- Closes the front of a desk litter bin and carries its distance sensor.
- Datum: middle of the bottom edge, on the desk; x across, z up.
- Side walls: 3 mm MDF, inner faces at x = ±45 mm. Each has slots 3.15 x 20.3 mm high, centred at z = 45 and 105 mm.
- Loose keys, 3 mm thick and 10.03 mm high, pass front to back against the side walls' outer faces at those heights. They must lock the side walls to this part.
- Floor: a tab 40 mm wide at x = 0, from z = 3 to 6 mm.
- Sensor: two cans, 16 mm across, at x = ±13 mm, z = 115 mm, pushed in from behind.
- Shut lid: underside at z = 137 mm. Free space beside the bin: to x = ±60 mm.
- Dry rooms; 1,000 a year; no tooling.

Every neighbour meets this wall as a flat profile, so it is one laser-cut piece of 3 mm MDF, 90 mm wide. It is 135 mm high, about 2 mm under the lid.

Four tabs, 20 mm high, pass through the side walls and stand out 7 mm. Each has an eye 3.4 x 10 mm that starts 0.2 mm inside the side wall's outer face, so the key bears on the wall and not on the eye's inner edge. That leaves 3.8 mm of MDF beyond the eye and 5 mm above and below it. The key is 0.03 mm higher than the eye and grips there. Tab corners are eased by 0.4 mm.

The sensor's holes are 16.4 mm, so the cans slide in with 0.4 mm of play, and 9.6 mm of sheet is left between them. The floor's slot is 40.3 x 3.15 mm.

CAD program (build123d, mm):

```python
"""Front wall, drawn flat: y here is the brief's z, and z = 0 is the wall's inner face."""

from build123d import *

SHEET = 3  # measured for each batch of MDF (2.8 to 3.2): slots and eyes follow it, and the laser's kerf offset stays as it is
SLOT_W = SHEET + 0.15
SLOT_PLAY = 0.3  # along a slot
LEAD_IN = 0.4  # eases the corners of the tabs into their slots
INSIDE_W = 90
FRONT_H = 135
INNER_X = INSIDE_W / 2
OUTER_X = INNER_X + SHEET
FLOOR_Z = 3
FLOOR_TAB = 40
TAB_H = 20
TAB_OUT = 7
TAB_LOW, TAB_HIGH = 45, 105
EYE_W, EYE_H = SHEET + 0.4, 10
EYE_PITCH = 26
EYE_Z = 115
EYE_HOLE = 16.4


def row(count, pitch):
    return [(k - (count - 1) / 2) * pitch for k in range(count)]


def end_wall_sketch(height):
    """The wall's outline, with four pierced tabs and the floor's slot."""
    with BuildSketch() as wall:
        Rectangle(INSIDE_W, height, align=(Align.CENTER, Align.MIN))
        with Locations((0, TAB_LOW), (0, TAB_HIGH)):
            Rectangle(2 * (OUTER_X + TAB_OUT), TAB_H)
        chamfer([v for v in wall.vertices() if abs(v.X) > OUTER_X], LEAD_IN)
        with Locations((0, TAB_LOW), (0, TAB_HIGH)):
            with GridLocations(2 * OUTER_X + SHEET, 0, 2, 1):  # a key grips its eye's top and bottom, and bars the side wall's way out
                Rectangle(EYE_W, EYE_H, mode=Mode.SUBTRACT)
        with Locations((0, FLOOR_Z + SHEET / 2)):
            Rectangle(FLOOR_TAB + SLOT_PLAY, SLOT_W, mode=Mode.SUBTRACT)
    return wall.sketch


with BuildPart() as wall:
    extrude(end_wall_sketch(FRONT_H), amount=SHEET)
    with Locations(*[(x, EYE_Z) for x in row(2, EYE_PITCH)]):
        Hole(EYE_HOLE / 2)

result = wall.part
```
